- Job: the thumb rolls it to drive a wrench's sliding jaw; it must not turn back under the jaw's load.
- Datum: its thrust face z = 0, on its own axis.
- It sits in a window 17.5 mm long, on a fixed pin of Ø3.9. The neck round it is 8.4 mm thick, and the thumb comes from either face.
- Rack beside it: left-hand mesh, pitch 3.95 mm along the axis, 20° flanks. Tooth tips lie 4.8 mm from the axis and gap floors 6.9 mm.
- One end tooth reaches to 4.2 mm from the axis. It must be stopped when its middle is at z = 6.5, and be free towards higher z.
- A spring of Ø5, 6.5 mm long when free and giving 2.3 N/mm, presses from the window's far wall towards z = 0 with about 5 N.
- Thrust 3.3 kN towards z = 0, shared by only two teeth at full opening. Lightly oiled; 30,000 a year.

C45 bar, turned, threaded and hardened, suits a small round part with thin walls.

The crest is 13.2 mm across: 0.3 mm clear of the rack's gap floors and 2.4 mm proud of the neck on each face. Fifty-two flutes, 0.3 mm deep, give the thumb hold. One start with a lead of 3.95 mm makes a lead angle of 6.7°, which flank and end friction can hold.

The root is 9.2 mm across. That clears the tooth tips by 0.2 mm and leaves 2.6 mm of wall round the 4 mm bore. From the stop point upwards the root drops to 8 mm as a track for the tall tooth; its blind end is the stop.

The worm is 17.2 mm long, for 0.3 mm of end play. A seat 5.2 mm wide and 4 mm deep holds the spring at 4.3 mm, so it presses with 5 N. Both ends are chamfered down to 7.9 mm, below the track's floor, so the thread runs out without cutting the thrust face.

The part in FreeCAD (millimetres):

```python
"""Worm. z = 0 is the thrust face; the rack lies toward +x."""

from math import asin, cos, degrees, pi, radians, tan

import FreeCAD as App
import Part
from FreeCAD import Vector

OPENING = 39  # takes hexagons to M24, 36 across flats (ISO 272)
MODULE = 1.25
FLANK = 20
WORM_D = 13.2
END_PLAY = 0.3
END_ANGLE = 30
WINDOW_Y = (-32.5, -15)
PITCH_D = WORM_D - 2 * MODULE
ROOT_D = 9.2  # stub teeth: they leave a stout wall round the pin
LEAD_ANGLE = degrees(asin(MODULE / PITCH_D))
LEAD = pi * MODULE / cos(radians(LEAD_ANGLE))
WORM_L = WINDOW_Y[1] - WINDOW_Y[0] - END_PLAY
KNURL_COUNT, KNURL_DEPTH = 52, 0.3  # straight knurl on the crest, pitch 0.8 (DIN 82)
STOP_Y = 13
TRACK_D = 8
STOP_ANGLE = 19.5
STOP_Z = STOP_Y - OPENING - WINDOW_Y[0]  # its place along the worm when fully open
TRACK_Z = STOP_Z - LEAD * STOP_ANGLE / 360
BORE_D = 4
BORE_CHAMFER = 0.3
SEAT_D, SEAT_DEPTH = 5.2, 4
ORIGIN, Z_AXIS = Vector(0, 0, 0), Vector(0, 0, 1)


def slope(angle):
    return tan(radians(angle))


def groove_width(diameter):
    return LEAD / 2 + (diameter - PITCH_D) * slope(FLANK)


END_D = TRACK_D - 0.1
CHAMFER_L = (WORM_D - END_D) / 2 * slope(END_ANGLE)
WORM_PROFILE = [  # diameter, z: thrust face, crest, spring seat, bore
    (BORE_D + 2 * BORE_CHAMFER, 0), (END_D, 0), (WORM_D, CHAMFER_L), (WORM_D, WORM_L - CHAMFER_L), (END_D, WORM_L),
    (SEAT_D, WORM_L), (SEAT_D, WORM_L - SEAT_DEPTH), (BORE_D, WORM_L - SEAT_DEPTH), (BORE_D, BORE_CHAMFER)]


def closed_wire(points):
    return Part.makePolygon(points + points[:1])


def thread(floor_d, turns):
    """The worm's groove, in one piece."""
    groove = [Vector(d / 2, 0, side * groove_width(d) / 2)
              for d, side in ((floor_d, -1), (WORM_D + 0.6, -1), (WORM_D + 0.6, 1), (floor_d, 1))]
    helix = Part.makeLongHelix(LEAD, turns * LEAD, PITCH_D / 2, 0, True)
    return Part.Wire(helix).makePipeShell([closed_wire(groove)], True, True)


def root_core():
    """Keeps the groove shallow below the track; its step is the end of the track."""
    bottom, low, high = -2 * LEAD, TRACK_Z - LEAD / 4, TRACK_Z + LEAD / 4
    core = Part.makeCylinder(ROOT_D / 2, high - bottom, Vector(0, 0, bottom))
    step = Part.makeBox(2 * ROOT_D, ROOT_D, LEAD, Vector(-ROOT_D, -ROOT_D, low))
    return core.cut(step).rotated(ORIGIN, Z_AXIS, STOP_ANGLE)


profile = closed_wire([Vector(d / 2, 0, z) for d, z in WORM_PROFILE])
worm = Part.Face(profile).revolve(ORIGIN, Z_AXIS, 360)

# the groove starts two and a half turns before the track and runs out past both ends
track = thread(TRACK_D, 6).rotated(ORIGIN, Z_AXIS, STOP_ANGLE + 180).translated(Vector(0, 0, TRACK_Z - 2.5 * LEAD))
worm = worm.cut(track.cut(root_core()))

crest = WORM_D / 2
notch = Part.Face(closed_wire([
    Vector(crest - KNURL_DEPTH, 0, 0),
    Vector(crest + 0.05, -KNURL_DEPTH, 0),
    Vector(crest + 0.05, KNURL_DEPTH, 0),
])).extrude(Vector(0, 0, WORM_L))
knurl = [notch.rotated(ORIGIN, Z_AXIS, 360 * i / KNURL_COUNT) for i in range(KNURL_COUNT)]

result = worm.cut(knurl)
Part.show(result)
```
